We need the top half of a ball cage, under 170 mm across and patterned like a football, to guard the rotors of a 65 g toy drone that hits walls at 1 m/s. From the ball's centre, it meets the lower half along a seam that zigzags between z 11 and z -11 with slopes 30° off upright; at 70.6 mm radius the lower half has five 3 mm sockets, 1.7 mm deep from z 11, one at the nose (+y), and midway between them five lugs with tops at z -12.1, on which lie the drone's strut eyes, 4.3x4.7 mm outside and 3 mm thick with slots of 2.9x3.4 mm. Screws of 1.4x5 mm come up from below, the rotors sweep 23 mm about (±30.5, ±30.5), a finger must reach a button near the centre from above, and the yearly need is 100,000.

Polypropylene is light and takes repeated bending, which suits a cage that hits walls. Injection moulding along the pole makes the half in one shot, with the window walls below the crown pointing at the ball's centre.

The sphere is 150 mm across with a 1.2 mm wall. Rotor tips reach 43.1 + 23 = 66.1 mm from the centre, so the seam band clears them by almost 7 mm and the nearest lugs by 3.4 mm in plan. Where the zigzag runs below the equator the ball would lean in and lock on the core, so the band is upright inside there and a little thicker.

Ten lugs carry 2.8 mm spigots with 1.1 mm pilot holes. Five enter the sockets; five pass through the strut eyes and bottom on the lugs below, so the screws clamp solid plastic instead of the eyes.

The crown is a pentagon on five 3 mm spokes. Its 36 mm opening admits a finger. The windows below it are some 50 mm wide, so a finger can also reach the blades: the cage keeps off walls, not hands. The propellers have blunt edges for this, 0.55 mm thick, and must stand still before anyone reaches for the button.

The model, in FreeCAD:

```python
"""Upper cage."""

import math
import FreeCAD as App
import Part
from FreeCAD import Vector

CAGE_R = 75
CAGE_WALL = 1.2
CAGE_IN = CAGE_R - CAGE_WALL
FOLD = 5  # the football pattern repeats five times round the pole
CROWN_Z = 72.5  # flat on the crown
RING_R = 33  # crown circle
CROWN_FLAT = 17.9  # inner radius of the crown's pentagon
BAR = 3
CROWN_CORNER = 2.8
SEAM_Z = 11  # the seam zigzags this far above and below the equator
SEAM_LEAN = 30  # its slopes, from the upright
SEAM_CORNER = 3
HIGH_LUG_AT = 90  # bearing of a pentagon of the upper half, and of the lug under it
LOW_LUG_AT = HIGH_LUG_AT + 180 / FOLD
TOP_HEXAGON = (180 / FOLD, 46, [(11.9, 32.8, 3), (34.1, 49.3, 2.5), (33.8, 56.7, 2.5)])
PENTAGON = (0, 28, [(11.9, 10.5, 3.5), (20.9, 29.7, 3), (20.9, 33, 3), (0, 48.2, 4.5)])
SEAM_HEXAGON = (180 / FOLD, 12, [(13, -6.3, 2.5), (20.8, 7, 4), (20.8, 15.5, 4), (12.5, 30.5, 3.5)])
WINDOWS = (TOP_HEXAGON, PENTAGON, SEAM_HEXAGON)
LEVEL_BELOW = 40  # up to this latitude the level bars follow their parallel
LUG_AT_R = 70.6
LUG_R = 2.4
LUG_FLARE = 36
HIGH_LUG = (8.3, 13.4)  # underside and top of a pair of lugs
LOW_LUG = (-13.3, -8.2)
SPIGOT_D = 2.8
SPIGOT_DEPTH = 1.7  # each spigot bottoms on the lower lug, so that its screw clamps solid plastic
SPIGOT_PLAY = 0.1
PILOT_D = 1.1
DRAFT = 1
STRUT_Z = -10.6
EYE_W, EYE_L, EYE_H, EYE_CORNER = 4.3, 4.7, 3, 1.2
EYE_FLOAT = 0.3  # each eye is slotted along its strut by this much both ways: cage and frame shrink apart, and the five slots still centre the frame
ORIGIN, UP = Vector(0, 0, 0), Vector(0, 0, 1)


def tan(degrees):
    return math.tan(math.radians(degrees))


def polar(r, bearing, z=0):
    return Vector(r * math.cos(math.radians(bearing)), r * math.sin(math.radians(bearing)), z)


def around(shape, bearing=0, r=0):
    """Copies of a shape, moved out by r and repeated round the pole from a bearing on."""
    moved = shape.translated(Vector(r, 0, 0))
    return [moved.rotated(ORIGIN, UP, bearing + i * 360 / FOLD) for i in range(FOLD)]


def rounded(solid, corner):
    """An upright prism with its upright edges rounded."""
    return solid.makeFillet(corner, [e for e in solid.Edges if e.BoundBox.ZLength > 1])


def turned(*profile):
    """A solid of revolution about z from its (radius, height) corners."""
    points = [Vector(r, 0, z) for r, z in profile]
    return Part.Face(Part.makePolygon(points + points[:1])).revolve(ORIGIN, UP, 360)


def window(kind):
    """The cutter of one window about a pentagon at bearing 0; its walls point at the centre of the ball."""
    bearing, middle, side = kind
    corners = side + [(-b, lat, r) for b, lat, r in reversed(side) if b]
    way = lambda b, lat: polar(math.cos(math.radians(lat)), bearing + b, math.sin(math.radians(lat)))
    out = way(0, middle)
    flat = lambda b, lat: way(b, lat) * ((CAGE_R + 1) / way(b, lat).dot(out))
    edges = []
    for (b0, lat0, _), (b1, lat1, _) in zip(corners, corners[1:] + corners[:1]):
        if lat0 == lat1 < LEVEL_BELOW:
            edges.append(Part.Arc(flat(b0, lat0), flat(0, lat0), flat(b1, lat1)).toShape())
        else:
            edges.append(Part.LineSegment(flat(b0, lat0), flat(b1, lat1)).toShape())
    # round the corners on a prism, then take its base as the outline
    height = 10
    prism = Part.Face(Part.Wire(edges)).extrude(out * height)
    for b, lat, r in corners:
        centre = flat(b, lat) + out * (height / 2)
        corner = min(prism.Edges, key=lambda e: e.CenterOfMass.distanceToPoint(centre))
        prism = prism.makeFillet(r, [corner])
    outer = min(prism.Faces, key=lambda f: f.CenterOfMass.dot(out)).OuterWire
    inner = outer.copy()
    inner.scale(0.8, ORIGIN)
    return Part.makeLoft([outer, inner], True, True)


def below_seam(far=CAGE_R + 15):
    """All that lies under the zigzag seam, with a pentagon at bearing 0."""
    near, run, foot = 50, SEAM_Z * tan(SEAM_LEAN), -SEAM_Z - 1
    slope = [(-far, foot), (2 * run, foot), (2 * run, -SEAM_Z), (run, -SEAM_Z), (-run, SEAM_Z), (-far, SEAM_Z), (-far, foot)]
    flank = Part.Face(Part.makePolygon([Vector(near, y, z) for y, z in slope])).extrude(Vector(far - near, 0, 0))
    bends = [e for e in flank.Edges if e.BoundBox.XLength > 1 and abs(e.CenterOfMass.y) < run + 1]
    flank = flank.makeFillet(SEAM_CORNER, bends)
    other = flank.mirror(ORIGIN, Vector(0, 1, 0))
    tooth = flank.rotated(ORIGIN, UP, 90 / FOLD).common(other.rotated(ORIGIN, UP, -90 / FOLD))
    under = Part.makeBox(3 * far, 3 * far, CAGE_R, Vector(-1.5 * far, -1.5 * far, -SEAM_Z - CAGE_R))
    return under.multiFuse(around(tooth)).removeSplitter()


def ball(r):
    """A sphere whose poles and meridian lie clear of the cage's lugs."""
    return Part.makeSphere(r).rotated(ORIGIN, UP, 90 / FOLD + 9)


def band_backing():
    """Past the equator the ball leans in; there the band is upright inside, and so thicker, and draws off its core"""
    corner = 90 / FOLD - math.degrees(SEAM_Z * tan(SEAM_LEAN) / CAGE_IN)
    r, ends = math.sqrt(CAGE_IN**2 - SEAM_Z**2) - 0.03, 90 / FOLD + 2
    sections = []
    for z in (-SEAM_Z - 1, 5):
        lean = (z + SEAM_Z) * tan(0.6)
        inside = Part.Arc(*[polar(r - lean, b, z) for b in (-corner, 0, corner)]).toShape()
        outside = Part.makePolygon([
            polar(r - lean, corner, z),
            polar(CAGE_IN + 0.3 - lean, ends, z),
            polar(CAGE_R + 8, ends, z),
            polar(CAGE_R + 8, -ends, z),
            polar(CAGE_IN + 0.3 - lean, -ends, z),
            polar(r - lean, -corner, z),
        ])
        sections.append(Part.Wire([inside] + outside.Edges))
    return Part.makeLoft(sections, True, True)


def hollow():
    return ball(CAGE_IN).cut(around(band_backing(), 180 / FOLD))


def lattice():
    """One half of the football, pole up, with a pentagon at bearing 0 and its pole still closed."""
    half = ball(CAGE_R).cut(hollow()).cut(below_seam())
    for kind in WINDOWS:
        half = half.cut(around(window(kind)))
    return half


def lug_outline(z, grow=0):
    r, reach = LUG_R + grow, CAGE_R - LUG_AT_R
    touch = polar(r, 90 + LUG_FLARE)
    heel = touch.y + (reach - touch.x) * tan(LUG_FLARE)
    at = lambda x, y: Vector(LUG_AT_R + x, y, z)
    nose = Part.Arc(at(touch.x, touch.y), at(-r, 0), at(touch.x, -touch.y)).toShape()
    flare = Part.makePolygon([at(touch.x, -touch.y), at(reach, -heel), at(reach, heel), at(touch.x, touch.y)])
    return Part.Wire([nose] + flare.Edges)


def lug(back, face):
    """A screw lug on the inside of the seam band, at bearing 0; it narrows toward its face on the seam."""
    outlines = [lug_outline(back), lug_outline(face, grow=-abs(face - back) * tan(DRAFT))]
    return Part.makeLoft(outlines, True, True).common(ball(CAGE_R - CAGE_WALL / 2))


def spigot(top, end):
    r, lead = SPIGOT_D / 2, 0.3
    return turned((0, top), (0, end), (r - lead, end), (r, end + lead), (r, top))


def eye_room():
    """A shallow pocket in the band, between a pair of low lugs, into which a strut's eye can float"""
    w, l = EYE_L + 2 * EYE_FLOAT, EYE_W + 2 * SPIGOT_PLAY
    return rounded(Part.makeBox(w, l, EYE_H, Vector(-w / 2, -l / 2, STRUT_Z - EYE_H / 2)), EYE_CORNER)


def crown_windows():
    """A pentagon, and five windows between it and the crown's circle; the corners beside the spokes are rounded."""
    height = CAGE_R + 1

    def pentagon(flat):
        points = [polar(flat / math.cos(math.pi / FOLD), i * 360 / FOLD) for i in range(FOLD)]
        return Part.Face(Part.makePolygon(points + points[:1])).extrude(Vector(0, 0, height))

    spoke = Part.makeBox(RING_R, BAR, height, Vector(RING_R / 2, -BAR / 2, 0))
    ring = Part.makeCylinder(RING_R, height).cut([pentagon(CROWN_FLAT + BAR)] + around(spoke))
    return [rounded(solid, CROWN_CORNER) for solid in ring.Solids + [pentagon(CROWN_FLAT)]]


eye_top, eye_bottom, pocket = STRUT_Z + EYE_H / 2, STRUT_Z - EYE_H / 2, eye_room()
cage = lattice().cut(crown_windows()).rotated(ORIGIN, UP, HIGH_LUG_AT)
cage = cage.cut(Part.makeBox(2 * CAGE_R, 2 * CAGE_R, CAGE_R, Vector(-CAGE_R, -CAGE_R, CROWN_Z)))
cage = cage.cut(around(pocket, LOW_LUG_AT, LUG_AT_R))
for bearing, bottom, top, end in ((HIGH_LUG_AT, SEAM_Z, HIGH_LUG[1], SEAM_Z - SPIGOT_DEPTH), (LOW_LUG_AT, eye_top, LOW_LUG[1], eye_bottom)):
    ear, pin = lug(top, bottom), spigot(bottom, end)
    pilot = turned((0, end), (PILOT_D / 2 + 0.3, end), (PILOT_D / 2, end + 0.3), (PILOT_D / 2, top + 1), (0, top + 1))
    cage = cage.multiFuse(around(ear, bearing) + around(pin, bearing, LUG_AT_R)).removeSplitter()
    cage = cage.cut(around(pilot, bearing, LUG_AT_R))

result = cage.removeSplitter()
Part.show(result)
```
